- Closes one long side of an outdoor high-voltage resistor enclosure, and comes off for service. Each enclosure has two such openings: 300 covers a year.
- Datum: x from mid-width, z from the pad, depth inward from the legs' outer faces.
- Legs: inner edges at x = ±571.5, flat out to ±605.5. They offer M6 threads at x = ±590.5, z = 272 and 590, and M6 studs at x = ±590.5, z = 908.
- Below, a rail ends at z = 248. Above, a vented rail starts at z = 924.
- Behind, an equipment deck begins at depth 20.5 and bare live metal at 109.5. Live metal needs 90 mm of air.
- One fitter must be able to let go of the cover with its screws out, and find the screw holes in line.
- Rain, dust and sun. No gap may admit a 12.5 mm probe.

The opening is large and the cover carries only itself, so it is one sheet of 2 mm galvanised steel, laser cut, bent and powder coated. It measures 1209 x 672 mm, laps each leg by 33 mm and leaves 2 mm seams above and below, far too narrow for the probe.

At 1209 x 672 x 2 mm its face alone weighs 12.8 kg, awkward to hold while starting screws. Two slots near the top therefore hang it on the studs. They are 6.6 mm high on a 6 mm stud, so the cover drops only 0.3 mm. The four 8.5 mm screw holes give M6 screws 1.25 mm all round, and they start easily. The slots are 10 mm wide, which allows for sideways scatter between the legs.

Top and bottom edges turn inward by 16 mm to stiffen the long free edges. They end 2 mm short of the legs, 6.5 mm from the deck and at least 95 mm from live metal.

CAD program (CadQuery, mm):

```python
"""Cover, lying on its outer face: y is the height above the pad, z runs inward from 2 mm outside the legs' outer faces."""

import cadquery as cq

WIDTH = 1219
SHEET = 2  # every bend has an inside radius of one thickness
KNEE = 2 * SHEET
SEAM = 2
LEG = 38
RAIL_Z = 197
RAIL_H = 102
RAIL_TOP = RAIL_Z + RAIL_H / 2
LEG_X = WIDTH / 2 - LEG / 2
PANEL_L = WIDTH - 2 * KNEE - SEAM
COVER_SCREW_Z, COVER_SCREW_PITCH = 272, 318
COVER_SPOTS = [(x, COVER_SCREW_Z + k * COVER_SCREW_PITCH) for x in (-LEG_X, LEG_X) for k in range(2)]
HANG_SPOTS = [(x, COVER_SCREW_Z + 2 * COVER_SCREW_PITCH) for x in (-LEG_X, LEG_X)]  # studs on which a cover hangs
HANG_SLOT = (10, 6.6)  # it hangs 0.3 low, so that its screws start
COVER_FOOT = RAIL_TOP + SEAM
COVER_TOP, COVER_RETURN = 922, 16
COVER_HOLE = 8.5

panel = (
    cq.Workplane("XY")
    .moveTo(0, (COVER_FOOT + COVER_TOP) / 2)
    .rect(PANEL_L, COVER_TOP - COVER_FOOT - 2 * KNEE)
    .pushPoints(COVER_SPOTS)
    .circle(COVER_HOLE / 2)
    .pushPoints(HANG_SPOTS)
    .slot2D(*HANG_SLOT)
    .extrude(SHEET)
)

# the channel between the legs: both flanges, their bends and the sheet that joins them
channel = (
    cq.Workplane("YZ")
    .moveTo(COVER_FOOT, COVER_RETURN)
    .lineTo(COVER_FOOT, KNEE)
    .tangentArcPoint((COVER_FOOT + KNEE, 0), relative=False)
    .lineTo(COVER_TOP - KNEE, 0)
    .tangentArcPoint((COVER_TOP, KNEE), relative=False)
    .lineTo(COVER_TOP, COVER_RETURN)
    .lineTo(COVER_TOP - SHEET, COVER_RETURN)
    .lineTo(COVER_TOP - SHEET, KNEE)
    .tangentArcPoint((COVER_TOP - KNEE, SHEET), relative=False)
    .lineTo(COVER_FOOT + KNEE, SHEET)
    .tangentArcPoint((COVER_FOOT + SHEET, KNEE), relative=False)
    .lineTo(COVER_FOOT + SHEET, COVER_RETURN)
    .close()
    .extrude(WIDTH / 2 - (LEG + SEAM), both=True)
)

result = panel.union(channel)
```
